- Job: joins the removable column of a wheeled machine stand to its base.
- Base: two closed steel tubes, 100 wide and level on top, form a T. The leg starts 50 mm from the cross tube's centreline.
- Column axis: 45 mm from that centreline, toward the leg, and on the leg's middle.
- Column foot: a 12 mm plate, 170 along the leg by 130 across. It has 11 mm holes for M10 screws at ±62 along and ±24 across from the column axis.
- The screws enter from above and reach 13 mm below the foot. Nothing can be reached from below.
- Load: 280 N m tipping toward the leg, 210 N m sideways.
- Dry warehouse; 60 a year.

The tubes are closed, so nuts are out and the seat itself must hold the threads. I make it 15 mm thick: the screws engage 13 mm and stop 2 mm short of the tubes.

Sideways is the harder case for the screws: 210 N m over the 48 mm between them puts 4.4 kN on two, or 2.2 kN each, which is little for M10.

The outline is 170 x 130, the same as the foot. It lies 90 mm over the cross tube and 80 mm over the leg, so it also bridges their joint. It is 15 mm wider than the leg on each side, which leaves a corner underneath for the fillet weld.

It is laser-cut from S235, which welds to the tubes, then tapped and tumbled. The threads are masked when the welded base is powder coated.

The model, in build123d:

```python
"""Column seat."""

from build123d import *

UP = (0, 0, 1)


def grid(xs, ys):
    return [(x, y) for x in xs for y in ys]


SEAT_L = 170
SEAT_W = 130
SEAT_T = 15
FOOT_BOLTS = grid((-62, 62), (-24, 24))


def sites(way, level, points):
    """Places on a face that looks along way; the points give the two other coordinates, in x, y, z order."""
    k = [abs(v) for v in way].index(1)
    across = (0, 1, 0) if k == 0 else (1, 0, 0)
    return [Plane((*p[:k], level, *p[k:]), x_dir=across, z_dir=way).location for p in points]


HIGH = (Align.CENTER, Align.CENTER, Align.MAX)


def drilled(places, d, depth):
    with Locations(*places):
        Cylinder(d / 2, depth, align=HIGH, mode=Mode.SUBTRACT)


with BuildPart() as seat:
    with BuildSketch():
        RectangleRounded(SEAT_L, SEAT_W, 10)
    extrude(amount=SEAT_T)
    drilled(sites(UP, SEAT_T, FOOT_BOLTS), 10, SEAT_T)

result = seat.part
```
